Housing that joins an outdoor screwjack's tube to its gears. The jack slopes tail down, with the motor on the upper side. Datum: screw axis, depth from the front face, y toward the motor.

- Tube, 38 mm outside: its foot stands 30 deep; two M6 dog-point screws hold it from the sides at 16. It has a 3 mm drain hole underneath, at 27.
- Ring threaded M33x1, at 30 to 36, clamps a 10 x 30 x 14 thrust bearing at 36 to 50.
- Gears: 49 mm on the axis, 57 to 65 deep; 40 mm at y 28.8, 67 to 73 deep, with a 12 mm pinion ahead of it whose nose ends at 55.2, both on a fixed 4 mm pin that starts at 44; a 12 mm pinion at y 52.8.
- Motor plate: sits at 80 deep, M4 screws at (±26.5, -42.5) and (±26.5, 77.5).
- Rear cover outline: 78 wide, y -55 to 90, R25.

Thrust is 1.4 kN either way, 3.5 kN at a stalled end stop (estimate). Water may creep in and must get out. 25 a year.

A hollow, tapering shape with heavy seats is a casting, and 25 a year allows a sand pattern only. I use A356 with 5 mm walls round the gears and 1.5 degrees of draft. Round the pocket the walls are 6 to 12 mm, and below the bearing the metal is about 30 mm thick: the foundry must set a riser or a chill there, or it may shrink porous. The outside starts at the cover's 78 x 145 and narrows to 62 x 114 at the front.

Everything on the screw's axis is bored from the front in one set-up: 38.1 mm for the tube, the M33x1 thread and the bearing's seat. When the load pulls, the force goes from bearing to ring to thread, and the shoulder at 30 mm presses on the tube's foot. The dog screws only see a push.

The rear is one open chamber. The idler's pin has a reamed seat 11 mm deep in a boss, cut from the rear together with the rim. Four ribs in the corners take the plate's M4 threads. A cored pocket above the tube saves metal.

Two 3 mm holes underneath, 27 and 77 mm deep, drain the tube's foot and the gear chamber.

The model, in CadQuery:

```python
"""Jack gearbox."""

from math import radians, tan
import cadquery as cq

CAST_WALL = 5
DRAFT = 1.5
DRAIN_D = 3
FINE_PITCH = 1
TUBE_D = 38
TUBE_Z = (-30, 440)
TUBE_DRAIN_Z = -27
CHAMBER_DRAIN_Z = -77
HOUSING_W = 78
HOUSING_Y = (-55, 90)
HOUSING_R = 25
NOSE_W = 62
NOSE_Y = (-27, 87)
NOSE_L = 60
GEARBOX_L = 80
THRUST_BEARING, THRUST_Z, CHAMBER_Z, IDLER_FACE_Z, TUBE_SCREW_Z = (10, 30, 14), -36, -53, -55, -16  # 3200
THRUST_RING_D = 33
THRUST_THREAD = 6
SPUR_MODULE = 0.8
PINION_TEETH = 12
SCREW_TEETH = 60
IDLER_PIN_D = 4
IDLER_PIN_SEAT = 11
GEARBOX_THREAD = 10
IDLER_Y = SPUR_MODULE * (PINION_TEETH + SCREW_TEETH) / 2
JACK_PLATE_SCREWS = [(x, y) for x in (-26.5, 26.5) for y in (-42.5, 77.5)]
PITCH = {2: 0.4, 3: 0.5, 4: 0.7, 5: 0.8, 6: 1, 8: 1.25, 10: 1.5, 12: 1.75}
TAP_DRILL = {2: 1.6, 3: 2.5, 4: 3.3, 5: 4.2, 6: 5, 8: 6.8, 10: 8.5}
TIGHT = 0.02
LIGHT = 0.01
REAMER_STOCK = 0.2
REAMER_ROOM = 2
LEAD_IN = 0.5
SEAT_LEAD_IN = 1


def rounded(z, x_span, y_span, r, inset=0):
    """A rounded rectangle at height z, drawn in by inset."""
    outline = (
        cq.Workplane("XY", origin=(sum(x_span) / 2, sum(y_span) / 2, z))
        .rect(x_span[1] - x_span[0] - 2 * inset, y_span[1] - y_span[0] - 2 * inset)
        .val()
    )
    return outline.fillet2D(r - inset, outline.Vertices())


def span(width):
    return -width / 2, width / 2


def loft(outlines):
    return cq.Workplane(obj=cq.Solid.makeLoft(outlines, True))


def housing_outline(z, inset=0):
    return rounded(z, span(HOUSING_W), HOUSING_Y, HOUSING_R, inset)


def nose_outline(z, inset=0):
    """The gearbox's section where it tapers to the tube."""
    part = -z / NOSE_L
    lean = (GEARBOX_L - NOSE_L) * tan(radians(DRAFT))
    width = NOSE_W + (HOUSING_W - 2 * lean - NOSE_W) * part
    ends = [a + (b + s * lean - a) * part for a, b, s in zip(NOSE_Y, HOUSING_Y, (1, -1))]
    return rounded(z, span(width), ends, HOUSING_R - lean, inset)


def gearbox_casting():
    skin = loft([housing_outline(-GEARBOX_L), nose_outline(-NOSE_L), nose_outline(0)])
    chamber = loft([
        housing_outline(-GEARBOX_L, CAST_WALL),
        nose_outline(-NOSE_L, CAST_WALL),
        nose_outline(CHAMBER_Z, CAST_WALL),
    ]).faces(">Z").edges().fillet(2)
    pocket = loft([
        rounded(CHAMBER_Z, span(52), (IDLER_Y + 9, 80), 18),
        rounded(-6, span(48), (IDLER_Y + 11, 78), 16),
    ]).faces(">Z").edges().fillet(4)
    casting = skin.cut(chamber).cut(pocket)

    # Cast boss for the idler's pin, with draft
    boss_l = CHAMBER_Z + 1 - IDLER_FACE_Z
    boss = cq.Solid.makeCone(
        6.5, 6.5 - boss_l * tan(radians(DRAFT)), boss_l,
        cq.Vector(0, IDLER_Y, CHAMBER_Z + 1), cq.Vector(0, 0, -1),
    )
    casting = (
        casting.union(cq.Workplane(obj=boss))
        .edges(cq.selectors.BoxSelector((-1, IDLER_Y - 1, CHAMBER_Z - 0.5), (1, IDLER_Y + 1, CHAMBER_Z + 0.5)))
        .fillet(1.5)
    )

    for x, y in JACK_PLATE_SCREWS:
        rib = (
            cq.Workplane("XY", origin=(x, y, -GEARBOX_L))
            .transformed(rotate=(0, 0, 45 if x * y > 0 else -45))
            .center(4 if x > 0 else -4, 0)
            .slot2D(18, 10)
            .extrude(CHAMBER_Z + 1 + GEARBOX_L, taper=-DRAFT)
        )
        casting = casting.union(rib)
    return casting.intersect(skin)


def tube_bore():
    """The tube's seat, the thrust ring's thread with the tap's run-out, the bearing's seat and the way to the chamber."""
    tube_r = (TUBE_D + 0.1) / 2
    ring_r = THRUST_RING_D / 2
    seat_r = (THRUST_BEARING[1] + LIGHT) / 2
    thread_z = TUBE_Z[0] - THRUST_THREAD
    mouth_z = thread_z - 1.5 * FINE_PITCH
    seat_z = THRUST_Z - THRUST_BEARING[2]
    return (
        cq.Workplane("XZ")
        .polyline([
            (0, 0),
            (tube_r + SEAT_LEAD_IN, 0),
            (tube_r, -SEAT_LEAD_IN),
            (tube_r, TUBE_Z[0]),
            (ring_r, TUBE_Z[0]),
            (ring_r, thread_z),
            (ring_r - FINE_PITCH / 2, thread_z),
            (ring_r - FINE_PITCH / 2, mouth_z),
            (seat_r + LEAD_IN, mouth_z),
            (seat_r, mouth_z - LEAD_IN),
            (seat_r, seat_z),
            (12.5, seat_z),
            (12.5, CHAMBER_Z),
            (0, CHAMBER_Z),
        ])
        .close()
        .revolve(360, (0, 0), (0, 1))
    )


def idler_pin_seat():
    """Blind seat for the pin, with the drill's hole a little deeper."""
    pin_r = (IDLER_PIN_D - TIGHT) / 2
    drill_r = (IDLER_PIN_D - REAMER_STOCK) / 2
    return (
        cq.Workplane("XZ", origin=(0, IDLER_Y, IDLER_FACE_Z))
        .polyline([
            (0, 0),
            (pin_r + LEAD_IN, 0),
            (pin_r, LEAD_IN),
            (pin_r, IDLER_PIN_SEAT),
            (drill_r, IDLER_PIN_SEAT),
            (drill_r, IDLER_PIN_SEAT + REAMER_ROOM),
            (0, IDLER_PIN_SEAT + REAMER_ROOM),
        ])
        .close()
        .revolve(360, (0, 0), (0, 1))
    )


def make_jack_gearbox():
    """The front face lies on z = 0, and depth runs toward -z. Two holes in its underside drain the tube's foot and the gear chamber."""
    tube_screw = cq.Workplane("YZ").center(0, TUBE_SCREW_Z).circle(3).extrude(HOUSING_W / 2, both=True)
    drains = (
        cq.Workplane("XZ")
        .pushPoints([(0, TUBE_DRAIN_Z), (0, CHAMBER_DRAIN_Z)])
        .circle(DRAIN_D / 2)
        .extrude(HOUSING_W)
    )
    # Blind threads, drilled three pitches deeper
    screws = cq.Workplane("XY", origin=(0, 0, -GEARBOX_L)).pushPoints(JACK_PLATE_SCREWS)
    threads = screws.circle(4 / 2).extrude(GEARBOX_THREAD)
    drillings = screws.circle(TAP_DRILL[4] / 2).extrude(GEARBOX_THREAD + 3 * PITCH[4])
    return (
        gearbox_casting()
        .cut(tube_bore())
        .cut(tube_screw)
        .cut(drains)
        .cut(idler_pin_seat())
        .cut(threads)
        .cut(drillings)
    )


result = make_jack_gearbox()
```
